- Job: guides the ram of a hand hydraulic press where it leaves the barrel, and stops it at the end of its 145 mm stroke.
- Datum: the barrel's lower end face, z up, mm.
- Barrel: counterbore 61 in diameter, 30.1 deep.
- Below: a screwed collar closes the counterbore at z = 0; its bore is 48.6.
- Ram: 48.04 over its chrome, growing by 0.05 at full pressure.
- Piston: its shoulder, 59.4 across the flat face, lands on the guide with up to 196 kN if someone pumps to the end.
- No oil reaches this place; it is greased at assembly only.
- Motion: slow, about 20 pressings a day for ten years.
- 1,500 a year.

Two duties meet here: a bearing that gets grease once, and an end stop for 196 kN. The piston's shoulder lands on a ring from 48.5 to 59.4 mm, 921 mm², so the pressure is 213 MPa. A cast tin bronze would yield at about 150, so I choose aluminium bronze. It must be the nickel grade, CuAl10Fe5Ni5, which yields at about 280 as continuously cast tube; the commoner CuAl10Fe2 yields at about 200 and would be crushed.

The guide is a plain sleeve, 30 mm long, that passes the blow straight down to the collar. Its bore is 48.14 mm. That gives 0.1 mm of play over the chrome, and half of it is left when the ram has swelled. Two grooves, 2 mm wide and about 0.5 mm deep, store the grease at 10 and 20 mm height. The outside, 60.96 mm, slips into the counterbore.

Outside, bore and grooves are turned from tube in one chucking, which keeps them concentric. The edges get only 0.2 mm of chamfer, to save landing area.

The model, in OpenSCAD:

```openscad
// Ram guide. Guides the ram and ends its stroke; its grooves are packed with grease.

$fn = 192;
eps = 0.01;

RAM_D = 48;
GUIDE_D = 61;
GUIDE_L = 30;
STOP_EDGE = 0.2;
CHROME_T = 0.02;
GUIDE_PLAY = 0.1;  // the ram swells by 0.05 at rated pressure
GUIDE_BORE = RAM_D + 2 * CHROME_T + GUIDE_PLAY;
GREASE_GROOVE_ROOT = RAM_D + 1.2;
GREASE_GROOVE_WIDTH = 2;
GREASE_ZS = [10, 20];


// Section of a square groove in the bore of diameter d; z is its middle.
module groove_section(root, width, d, z) {
    translate([d / 2 - eps, z - width / 2])
        square([(root - d) / 2 + eps, width]);
}

// Section of the guide's wall, with all four edges chamfered.
module wall_section() {
    wall = (GUIDE_D - 0.04 - GUIDE_BORE) / 2;
    translate([GUIDE_BORE / 2, 0])
        hull() {
            translate([0, STOP_EDGE])
                square([wall, GUIDE_L - 2 * STOP_EDGE]);
            translate([STOP_EDGE, 0])
                square([wall - 2 * STOP_EDGE, GUIDE_L]);
        }
}

module guide() {
    rotate_extrude()
        difference() {
            wall_section();
            for (z = GREASE_ZS)
                groove_section(GREASE_GROOVE_ROOT, GREASE_GROOVE_WIDTH, GUIDE_BORE, z);
        }
}

guide();
```
